A solenoid valve is screwed onto an aluminium air block, and the joint between them has to be tight. Please design the seal.

The valve's underside is 27 mm wide and 66 long. The block's flat pad is 62 long, and a second valve stands beside the first, 28 from middle to middle. Measured from the middle of the valve, both faces have 7 mm ports at y -22, 0 and 22. The middle one is the supply, at up to 7 bar; the outer two are exhausts, open to the room.

Two M3 screws pass through the joint at (-10, -26.5) and (10, 26.5). They reach 7 below the valve, and at least 6 of that must be in the block's thread. The air is wet and carries mineral oil mist. With two valves on each press, we need 600 a year.

One flat sheet seals all three ports from each other and from the room. It is nitrile, because that stands mineral oil, and it is cut by laser, which needs no tool for 600 a year.

The outline of 27 x 62 mm covers the joint and leaves 1 to the next valve's seal. The sheet is 1 thick. Even unsqueezed it leaves the screws 6 in the block, and thicker sheet would take thread from them.

The port holes are 8, so there is 0.5 round each 7 port for the rubber to spread when it is squeezed. Between supply and exhaust 22 - 8 = 14 of rubber remains. Even with 7 bar in all three ports, the air lifts the valve with only 3 x 50 x 0.7 = 105 N, which two M3 screws hold easily.

The screw holes are 3.4. They lie opposite each other about the middle, so the gasket also fits when given half a turn.

The part in CadQuery (millimetres):

```python
"""Valve gasket."""

import cadquery as cq

M3_CLEAR = 3.4  # clearance drill
PAD_W = 62
VALVE_W = 27
VALVE_SCREWS = [(-10, -26.5), (10, 26.5)]
PORT_STEP = 11
PAD_PORTS = (-2 * PORT_STEP, 0, 2 * PORT_STEP)
GASKET_T = 1
GASKET_PORT_D = 8
GASKET_CORNER = 1

result = (
    cq.Workplane("XY")
    .rect(VALVE_W, PAD_W)
    .extrude(GASKET_T)
    .edges("|Z")
    .fillet(GASKET_CORNER)
    .faces(">Z")
    .workplane(origin=(0, 0, GASKET_T))
    .pushPoints([(0, y) for y in PAD_PORTS])
    .hole(GASKET_PORT_D)
    .pushPoints(VALVE_SCREWS)
    .hole(M3_CLEAR)
)
```
